A steel axle runs right through a toy's plastic gearbox. It has a head on one side; on the other, something must keep it from sliding out, and that is your part.

There the axle ends 5 mm beyond the flat face of a round boss, 6 mm across. Those 5 mm have a straight knurl that rises from 1.85 to 2 mm. The gears are straight-toothed, so they hardly push along the axle, but the part must stay on through years of handling and falls.

A turning nut passes close by. Stay within 2.9 mm of the axle's centre line and within 8.9 mm of the boss's face. The part is in plain view and near fingers. A hand press with an anvil under the axle's head is available. Dry use. Quantity: 30,000 a year.

With almost no axial load, a plain press-on ring is enough, and it needs no groove in the axle. It is moulded in acetal, which stretches over the knurl without cracking. The bore is 1.79 mm, 0.06 mm under the knurl's root, so it grips all round and the ridges bite into it. They run along the axle, so they keep the ring from turning, but only friction keeps it from sliding off. Even if the plastic relaxes until just 10 MPa of grip is left, on the 4.4 mm between the lead-ins and with a friction of 0.15, that is π × 1.85 × 4.4 × 10 × 0.15 = 38 N. The axle weighs under 1 gram, so a fall that stops it at 1,000 times gravity pulls with less than 10 N.

The ring is 5 mm long and so uses the whole knurl. It is pressed until it meets the boss, which sets its place without a gauge. At 5.2 mm across it leaves 1.7 mm of wall and stays 0.3 mm inside the limit set by the passing nut.

The outside tapers slightly for the mould, and the outer edge is rounded by 0.4 mm for fingers. The bore runs right through, with a lead-in at the boss end to start it on the axle.

CAD program (build123d, mm):

```python
"""Collar."""

import math
from build123d import *

EDGE_R = 0.8  # the ring's outer edge is rounded by half of this
DRAFT = 0.5  # degrees; the ring's outside has twice this on each side
LEAD_IN = 0.3
KNURL_D = 1.85
PRESS = 0.06  # interference of the acetal bore on the knurl's root
COLLAR_D = 5.2
COLLAR_L = 5


def turned(profile):
    """A solid of revolution about z, from points (radius, z)."""
    with BuildPart(mode=Mode.PRIVATE) as solid:
        with BuildSketch(Plane.XZ):
            with BuildLine():
                Polyline(*profile, close=True)
            make_face()
        revolve(axis=Axis.Z)
    return solid.part


def lead_in(d, size=LEAD_IN):
    """The cone that eases a hole's mouth on z = 0, the hole running to +z."""
    return turned([(0, 0), (d / 2 + size, 0), (d / 2 - 0.1, size + 0.1), (0, size + 0.1)])


def case_boss(d, root, tip):
    """A round boss with draft, from z = root to z = tip."""
    return turned([(0, root), (d / 2, root), (d / 2 - abs(tip - root) * math.tan(math.radians(2 * DRAFT)), tip), (0, tip)])


with BuildPart() as collar:
    add(case_boss(COLLAR_D, 0, COLLAR_L))
    fillet(collar.faces().sort_by(Axis.Z)[-1].edges(), EDGE_R / 2)
    Hole((KNURL_D - PRESS) / 2)
    add(lead_in(KNURL_D - PRESS), mode=Mode.SUBTRACT)

result = collar.part
```
